In a prosthetic wrist, a small pinion drives a wheel on the wrist axis. The pinion's shaft is carried behind it only; this part supports the free tip. Datum: the wrist axis and the rear face of the main bearing.
- The main bearing's outer ring is 36 mm across and stands still. Its inner ring, up to 27.2 mm across, turns.
- The housing has a 36 mm bore with a shoulder 2 mm behind the bearing, open inside 33 mm. The bearing is clamped toward that shoulder.
- The shaft's tip is 2 mm across, 15 mm off the axis, and reaches from 2.2 to 0.4 mm behind the bearing. The pinion ends at 2.2 mm.
- The wheel, 24.7 mm over its teeth, comes within 1.4 mm of the bearing.
- About 160 N sideways on the tip when the wrist's clutch slips; 68 rpm, greased.
- 2,000 a year.

The gap between shoulder and bearing is a ready-made seat, so the part is a 2 mm ring clamped there by the bearing's outer ring. It needs no screws.

It is turned from phosphor bronze tube, so the shaft runs in the ring itself and no bush is needed. The tip's hole is reamed to 2.03 mm in a jig. With 1.6 mm of the tip inside, 160 N gives 160 / (2 × 1.6) = 50 MPa, and only for the moment of a slip.

The wheel's teeth reach into the ring, so its bore is 25.4 mm and clears them by 0.35 mm. That leaves 1.3 mm of bronze between bore and hole. On the bearing side a recess 0.3 mm deep and 28.6 mm across keeps the ring off the turning inner race. The outside is 0.03 mm under the housing's bore.

The model, in build123d:

```python
"""Pinion bridge. A ring under the wrist bearing, clamped with its outer ring.

Z runs along the wrist axis toward the bearing, from the ring's rear face; the bearing's rear face lies at z = 2.
"""

from build123d import *

RUN = 0.03  # hole over shaft in running fits
LEAD_IN = 0.3
WRIST_OD = 36
BRIDGE_THICK, BRIDGE_BORE, BRIDGE_RELIEF_D, BRIDGE_RELIEF = 2, 25.4, 28.6, 0.3  # carries the tip of the pinion's shaft
SPUR_MODULE = 0.5
WRIST_TEETH = (12, 48)
LOCK_TIP_D = 2


def centres(teeth, module=SPUR_MODULE):
    return module * sum(teeth) / 2


def half_section(points):
    """Half the section of a round piece, from points radius, z."""
    with BuildSketch(Plane.XZ) as sketch:
        Polygon(*points, align=None)
    return sketch.sketch


def stepped(steps, start=0.0, chamfers=(LEAD_IN, LEAD_IN), inward=1):
    """Points radius, z along steps (diameter, length), chamfered at both ends; inward is -1 for a bore."""
    points = []
    for d, length in steps:
        points += [(d / 2, start), (d / 2, start := start + length)]
    (r0, z0), (r1, z1) = points[0], points[-1]
    first = [(r0 - inward * chamfers[0], z0), (r0, z0 + chamfers[0])] if chamfers[0] else points[:1]
    last = [(r1, z1 - chamfers[1]), (r1 - inward * chamfers[1], z1)] if chamfers[1] else points[-1:]
    return first + points[1:-1] + last


def round_body(outside, bore=None):
    return half_section(outside + (bore[::-1] if bore else [(0, outside[-1][1]), (0, outside[0][1])]))


WRIST_MOTOR_AT = (centres(WRIST_TEETH), 0)
BRIDGE_PROFILE = stepped([(WRIST_OD - RUN, BRIDGE_THICK)], 0, (0.2, 0.1))
BRIDGE_INSIDE = stepped([(BRIDGE_BORE, BRIDGE_THICK - BRIDGE_RELIEF), (BRIDGE_RELIEF_D, BRIDGE_RELIEF)], 0, (0.1, 0), -1)

with BuildPart() as bridge:
    revolve(round_body(BRIDGE_PROFILE, BRIDGE_INSIDE), Axis.Z)
    with Locations(WRIST_MOTOR_AT):
        Hole((LOCK_TIP_D + RUN) / 2)

result = bridge.part
```
